- Job: hold three screw-on antennas at the tail of a quadcopter, on its flat top plate. 5,000 a year, flown in drizzle.
- Datum: a point on the plate's upper face, on the centreline; y runs to the tail.
- The antennas' axes meet 21.5 mm below the datum. All lean back 20.5°; the outer two also spread 30.5° to either side.
- Each antenna screws on a bulkhead socket with a 6.35 mm thread. It goes in from below; its 8 mm hexagon stays underneath, and a long nut with a 16.5 mm grip goes on top. The socket must not turn when that nut is tightened.
- Cables rise through a 38 × 18 mm window in the plate, centred at y = 7.
- The plate has M3 screw points at (±21.5, −7.5) and (±21.5, 29.5).
- Heaviest antenna: 17 g, taken as if all at its top, about 160 mm out, in a 3 g jolt.

The jolt gives 0.017 × 9.81 × 3 × 0.16 = 0.08 N m at a socket, which a nylon wall carries easily. The hard part is moulding three holes that point three ways without three slides.

I make a hollow box, 47 × 29 mm and 12.5 mm high, on a 56 × 45 mm flange with four screw holes. Each antenna gets a round seat, 13 mm across and 2.5 mm thick, square to its own axis. Below the seat its pedestal spreads both along that axis and straight down. The socket can go in at its angle, and the mould still opens vertically. The 6.5 mm holes are formed half from above and half from below for the same reason.

Under each seat a six-sided pocket, 8.2 mm across flats, holds the socket's hexagon still. The box is cut back round the seats so that the grips turn freely. Glass-filled nylon keeps the seats stiff under the nuts.

The part in CadQuery (millimetres):

```python
"""Antenna base. z = 0 is the plate's upper face; the brief's datum lies at y = 121."""

import math
import cadquery as cq

M3_CLEAR = 3.4
DRAFT = 1
MOULD_PLAY, CORNER_R, ROOT_R = 0.2, 0.8, 0.6
ARM_Z = 116
GAP = 28
PLATE_T = 2.5
ROOF_Z = ARM_Z + GAP / 2
TOP_Z = ROOF_Z + PLATE_T
TAIL_POST = (21.5, 150.5)
SLIDE_PLAY = 0.1
FAN_Y, FAN_Z, FAN_LEAN, FAN_SPREAD = 121, 111, 20.5, 30.5
MIDDLE_SEAT, SIDE_SEAT, SEAT_D, SEAT_T = 38, 42, 13, 2.5
SEAT_DRAFT = 1.5
BASE_W, BASE_Y, BASE_L, BASE_H, BASE_WALL = 47, 132, 29, 12.5, 1.5
FLANGE, FLANGE_T, BASE_SCREW = (56, 45), 1.5, (21.5, 113.5)
SMA_HOLE = 6.5
SMA_AF = 8
COLLAR_D = 16.5
COLLAR_H = 8.5
COLLAR_ROOM_R = COLLAR_D / 2 + 0.3


def both(*points):
    """Each point on the left and on the right."""
    return [(side * p[0], *p[1:]) for p in points for side in (1, -1)]


def closed(half):
    """A symmetric outline from its left half."""
    return [*half, *[(-x, y) for x, y in reversed(half)]]


def antenna_place(side):
    return (
        cq.Location((0, FAN_Y, FAN_Z), (1, 0, 0), -FAN_LEAN)
        * cq.Location((0, 0, 0), (0, 1, 0), side * FAN_SPREAD)
        * cq.Location((0, 0, SIDE_SEAT if side else MIDDLE_SEAT))
    )


def run_in(depth, angle=DRAFT):
    """How far a drafted face leans in over this depth."""
    return depth * math.tan(math.radians(angle))


def rounded_block(width, length, radius, height, taper):
    outline = cq.Sketch().rect(width, length).vertices().fillet(radius)
    return cq.Workplane("XY", origin=(0, BASE_Y, 0)).placeSketch(outline).extrude(height, taper=taper)


def roots(form, z):
    """The edges at which something rises from the level face at this height."""
    level = form.faces("|Z").filter(lambda face: abs(face.Center().z - z) < 0.01)
    return [edge for face in level.vals() for wire in face.innerWires() for edge in wire.Edges()]


def antenna_seats():
    """Each seat, turned about its socket's axis so that x points downhill."""
    seats = [cq.Plane(cq.Location((0, 0, -TOP_Z)) * antenna_place(side)) for side in (1, 0, -1)]
    return [
        cq.Location(cq.Plane(seat.origin, seat.zDir * seat.zDir.z - cq.Vector(0, 0, 1), seat.zDir))
        for seat in seats
    ]


def round_seat(width, stretch):
    return cq.Workplane("XY").slot2D(stretch + width, width).val()


def keyed_seat(width, stretch):
    side = run_in(width, 30)
    half = [((stretch + side) / 2, -width / 2), (stretch / 2 + side, 0), ((stretch + side) / 2, width / 2)]
    return cq.Workplane("XY").polyline(closed(half)).close().val()


def pedestal(seat, section, width, depth):
    """From a leaning seat both along its axis and plumb, with draft, so that the socket goes in and the mould draws."""
    plane = cq.Plane(seat)
    fall = -depth * plane.xDir.z / plane.zDir.z
    top = section(width, SLIDE_PLAY).moved(seat)
    foot = section(width + 2 * run_in(abs(depth), SEAT_DRAFT), abs(fall) + SLIDE_PLAY)
    foot = foot.moved(seat * cq.Location((fall / 2, 0, -depth)))
    above = cq.Solid.makeBox(2 * BASE_W, 2 * BASE_W, 2 * BASE_H, cq.Vector(-BASE_W, BASE_Y - BASE_W, 0))
    return cq.Solid.makeLoft([top, foot], True).intersect(above)


def collar_relief(wall):
    radius = COLLAR_ROOM_R + wall / 3
    cone = cq.Solid.makeCone(radius, radius + COLLAR_H, COLLAR_H)
    return cq.Workplane("XY").newObject(
        [cone.moved(seat * cq.Location((0, 0, -wall))) for seat in antenna_seats()]
    )


def antenna_base_form():
    rib_side = (
        cq.Workplane("YZ", origin=(0, BASE_Y - BASE_L / 2, 0))
        .polyline([(-4, 0), (2, 0), (2, BASE_H - 2), (0.5, BASE_H - 2)])
        .close()
        .extrude(BASE_W, both=True)
    )
    ribs = (
        cq.Workplane("XY")
        .pushPoints(both((8, BASE_Y - BASE_L / 2)))
        .rect(2, 8)
        .extrude(BASE_H - 2, taper=DRAFT)
        .intersect(rib_side)
    )
    body = rounded_block(BASE_W, BASE_L, 4, BASE_H, 6).faces(">Z").edges().chamfer(1.2)
    flange = rounded_block(*FLANGE, 4, FLANGE_T, 2 * DRAFT)
    posts = [pedestal(seat, round_seat, SEAT_D, BASE_H + SEAT_T) for seat in antenna_seats()]
    form = (
        ribs.union(body)
        .cut(collar_relief(0))
        .union(cq.Workplane("XY").newObject([flange.val(), *posts]))
    )
    return form.newObject(roots(form, FLANGE_T)).fillet(ROOT_R)


def antenna_base_room():
    """Leaves a full wall under each seat, with a pocket that keeps the socket's hexagon from turning."""
    pockets = [
        pedestal(seat * cq.Location((0, 0, -SEAT_T)), keyed_seat, SMA_AF + MOULD_PLAY, BASE_H)
        for seat in antenna_seats()
    ]
    return (
        rounded_block(BASE_W - 2 * BASE_WALL, BASE_L - 2 * BASE_WALL, 2.5, BASE_H - BASE_WALL, 6)
        .faces(">Z")
        .edges()
        .fillet(CORNER_R)
        .cut(collar_relief(SEAT_T))
        .union(cq.Workplane("XY").newObject(pockets))
    )


def socket_holes(side):
    """The upper (1) or lower (-1) half of each socket's hole."""
    return [
        pedestal(seat * cq.Location((0, 0, -SEAT_T / 2)), round_seat, SMA_HOLE, -side * SEAT_T / 2)
        for seat in antenna_seats()
    ]


screw_holes = (
    cq.Workplane("XY")
    .pushPoints(both(BASE_SCREW, TAIL_POST))
    .circle(M3_CLEAR / 2)
    .extrude(BASE_H)
)

result = (
    antenna_base_form()
    .cut(cq.Workplane("XY").newObject([antenna_base_room().val(), *socket_holes(1), *socket_holes(-1)]))
    .cut(screw_holes)
)
```
